Holds a plug-in power supply in its bay and lets it go when a thumb presses a tab. Positions in mm: x backward from the case's front face, height from the latch's centre line.
- Lies inside the case's side wall, 1 thick, with a window from x 3.8 to 13.2, height ±7. Rivets, 2 mm, at x 48 and 56.
- The bay's wall runs up to 0.5 outside the case. Its slot starts at x 4.5 and is 10 long, height ±5 at least. The bay's front edge must press the latch in by itself.
- Hold at least 1.5 deep, against an 80 N pull.
- Front panel, x 0 to 1.5: opening ±13.5 high, which stops the latch after 3.8 inward.
- Thumb tab of plastic, 18 x 20, centred x -18, 5 further in than the latch's seat on the wall; it needs a firm grip on the metal.
- At most 20 N on the tab.
- 200,000 a year, indoor air.

One strip can be spring, catch and tab carrier: 301 spring steel, 0.8 mm thick and 26 wide, from a progressive die with bends of four thicknesses.

From the first rivet to the thumb is 66 mm. At 15 N the tab moves 15 x 66³ / (3 x 190,000 x 1.11) = 6.8 mm and the leaf reaches its stop, with the catch about 3 mm in. The stress at the rivet hole is 15 x 66 / 2.55 = 390 MPa. A 1 mm strip would reach the stop only at about 29 N.

The catch is two wings bent out at 45° through the wall's window, 2 mm proud, so 1.5 mm holds across a 0.5 mm gap. Their front ends are square. The pull acts outside the leaf's plane and presses the leaf to the wall. Toward the back they slope off, so that the bay's edge pushes them in.

In front of the panel the leaf steps 5 mm inward. Its end narrows to 15 mm and has two 3 mm holes, through which the tab's plastic locks.

The model, in CadQuery:

```python
"""Latch leaf. x and height z are as in the brief; y runs outward, and the outer face of the latch's side wall is at y = W."""

from math import cos, radians, sin, tan
import cadquery as cq

W = 68
T = 1
RIVET_HOLE = 2.1
TAB_X = (-27, -9)
LEAF_T, LEAF_R, LEAF_W, LEAF_X, LEAF_END_W = 0.8, 3.2, 26, (-24.5, 60), 15
JOGGLE_X, JOGGLE, LEAF_RIVET_X, KEY_HOLES, KEY_HOLE_D = -2, 5, (48, 56), (-13, -20), 3
CATCH_X, CATCH_LAND, CATCH_W, CATCH_WING, CATCH_ANGLE = (5, 12), 1.5, 10, 4.4, 45  # stands 2 proud of the case's side wall
CATCH_BEND = (LEAF_R + LEAF_T / 2) * tan(radians(CATCH_ANGLE / 2))
CATCH_WINDOW = (CATCH_X[0] - 1.2, CATCH_X[1] + 1.2), (-7, 7)
LEAF_Y = W - T - LEAF_T / 2


def bend(body, inner, outer):
    """Round a sharp fold of the sheet, from the midpoints of its inner and outer edges."""
    body = body.edges(cq.selectors.NearestToPointSelector(inner)).fillet(LEAF_R)
    return body.edges(cq.selectors.NearestToPointSelector(outer)).fillet(LEAF_R + LEAF_T)


end_y, a = LEAF_Y - JOGGLE, radians(CATCH_ANGLE)
h = LEAF_T / 2
miter = h * tan(radians(45 / 2))  # both the joggle and the catch fold by 45 degrees
joggle_end = JOGGLE_X - JOGGLE

leaf = (
    cq.Workplane("XY")
    .workplane(offset=-LEAF_W / 2)
    .polyline([
        (LEAF_X[1], LEAF_Y + h),
        (JOGGLE_X - miter, LEAF_Y + h),
        (joggle_end - miter, end_y + h),
        (LEAF_X[0], end_y + h),
        (LEAF_X[0], end_y - h),
        (joggle_end + miter, end_y - h),
        (JOGGLE_X + miter, LEAF_Y - h),
        (LEAF_X[1], LEAF_Y - h),
    ])
    .close()
    .extrude(LEAF_W)
)
leaf = bend(leaf, (JOGGLE_X + miter, LEAF_Y - h, 0), (JOGGLE_X - miter, LEAF_Y + h, 0))
leaf = bend(leaf, (joggle_end - miter, end_y + h, 0), (joggle_end + miter, end_y - h, 0))

(x0, x1), (z0, z1) = CATCH_WINDOW
window = (
    cq.Workplane("XZ")
    .center((x0 + x1) / 2, (z0 + z1) / 2)
    .rect(x1 - x0, z1 - z0)
    .extrude(-W)
    .edges("|Y")
    .fillet(0.5)
)
# the end narrows inside the tab
sides = (
    cq.Workplane("XZ")
    .pushPoints([((LEAF_X[0] + TAB_X[1]) / 2, s * (LEAF_END_W / 2 + W) / 2) for s in (-1, 1)])
    .rect(TAB_X[1] - LEAF_X[0], W - LEAF_END_W / 2)
    .extrude(-W)
)
key_holes = cq.Workplane("XZ").pushPoints([(x, 0) for x in KEY_HOLES]).circle(KEY_HOLE_D / 2).extrude(-W)
rivet_holes = cq.Workplane("XZ").pushPoints([(x, 0) for x in LEAF_RIVET_X]).circle(RIVET_HOLE / 2).extrude(-W)
leaf = leaf.cut(window).cut(sides).cut(key_holes).cut(rivet_holes)

# the catch: two wings, with a ramp toward the back and a square front end from the leaf to their tips
root_z = CATCH_W / 2
tip_y, tip_z = LEAF_Y + CATCH_WING * sin(a), root_z - CATCH_WING * cos(a)
wing = (
    cq.Workplane("YZ", origin=(CATCH_X[0], 0, 0))
    .polyline([
        (LEAF_Y + h, LEAF_W / 2),
        (LEAF_Y + h, root_z + miter),
        (tip_y + h * cos(a), tip_z + h * sin(a)),
        (tip_y - h * cos(a), tip_z - h * sin(a)),
        (LEAF_Y - h, root_z - miter),
        (LEAF_Y - h, LEAF_W / 2),
    ])
    .close()
    .extrude(CATCH_X[1] - CATCH_X[0])
)
mid_x = sum(CATCH_X) / 2
wing = bend(wing, (mid_x, LEAF_Y + h, root_z + miter), (mid_x, LEAF_Y - h, root_z - miter))
ramp = (
    cq.Workplane(cq.Plane(origin=(0, LEAF_Y, root_z), xDir=(1, 0, 0), normal=(0, cos(a), sin(a))))
    .workplane(offset=-LEAF_T)
    .polyline([(CATCH_X[1], CATCH_BEND), (CATCH_X[1], CATCH_WING), (CATCH_X[0] + CATCH_LAND, CATCH_WING)])
    .close()
    .extrude(2 * LEAF_T)
)
wing = wing.cut(ramp)

result = leaf.union(wing).union(wing.mirror("XY"))
```
